Two output bearings sit in a gear housing, and something must press their outer rings forward against a shoulder and keep them there under 200 N of thrust toward the rear. Take the rear bearing's rear face as zero and measure backward.

The housing has an M28 x 0.75 internal thread from 1.0 to 4.7 mm. The bearing is 26 mm across, and only its outer ring, outside 23.1 mm diameter, may be touched. A nut 22.4 mm across turns with the shaft inside this space, as far back as 4 mm. From 5 mm on, a neighbouring spigot narrows the bore to 28.5 mm. A thin gear cup turns at 6.5 mm and must not be rubbed. The piece has to be tightened from the rear before spigot and cup are fitted. It works in grease. Make 3,000 a year.

This is a threaded ring, turned from C45 bar. The bearing face and the thread are cut in one chucking, so the face meets the outer ring squarely and doesn't tilt it.

The bore is 23.3 mm. That keeps the face off the bearing's seal and leaves 0.45 mm round the turning nut. The ring is 5.5 mm long, so it ends 1 mm short of the gear cup. About 3.2 mm of thread engages, some four turns, ample for 200 N.

The rear 1.3 mm is a plain collar, 26.8 mm across, which passes inside the 28.5 mm spigot with 0.85 mm all round. Four slots in it, 3 mm wide and 1.2 mm deep, take a castle socket. A hexagon would not fit between the nut and the thread. The slots stay in the collar and leave the thread whole.

The model, in build123d:

```python
"""Lock ring. Clamps both outer rings and their spacer to the housing's shoulder (z = 0 bears); four slots in its collar take a castle socket."""

from build123d import *

OUTER_ABUTMENT = 23.3
BORE_THREAD = 28
LOCK_RING_LENGTH, LOCK_RING_COLLAR, LOCK_RING_COLLAR_D, LOCK_RING_SLOT, LOCK_RING_SLOT_DEPTH = 5.5, 1.3, 26.8, 3, 1.2


def half_section(points):
    """The (r, z) outline of a turned piece."""
    with BuildSketch(Plane.XZ) as section:
        Polygon(*points, align=None)
    return section.sketch


DOWN = (Align.CENTER, Align.CENTER, Align.MAX)
LOCK_RING_CHAMFER = (BORE_THREAD - LOCK_RING_COLLAR_D) / 2

bore, r, collar, threaded = OUTER_ABUTMENT / 2, BORE_THREAD / 2, LOCK_RING_COLLAR_D / 2, LOCK_RING_LENGTH - LOCK_RING_COLLAR
with BuildPart() as ring:
    revolve(half_section([(bore, 0), (collar, 0), (r, LOCK_RING_CHAMFER), (r, threaded), (collar, threaded), (collar, LOCK_RING_LENGTH), (bore, LOCK_RING_LENGTH)]), Axis.Z)
    with Locations((0, 0, LOCK_RING_LENGTH)), PolarLocations(0, 2, 0, 180):
        Box(BORE_THREAD + 1, LOCK_RING_SLOT, LOCK_RING_SLOT_DEPTH, align=DOWN, mode=Mode.SUBTRACT)

result = ring.part
```
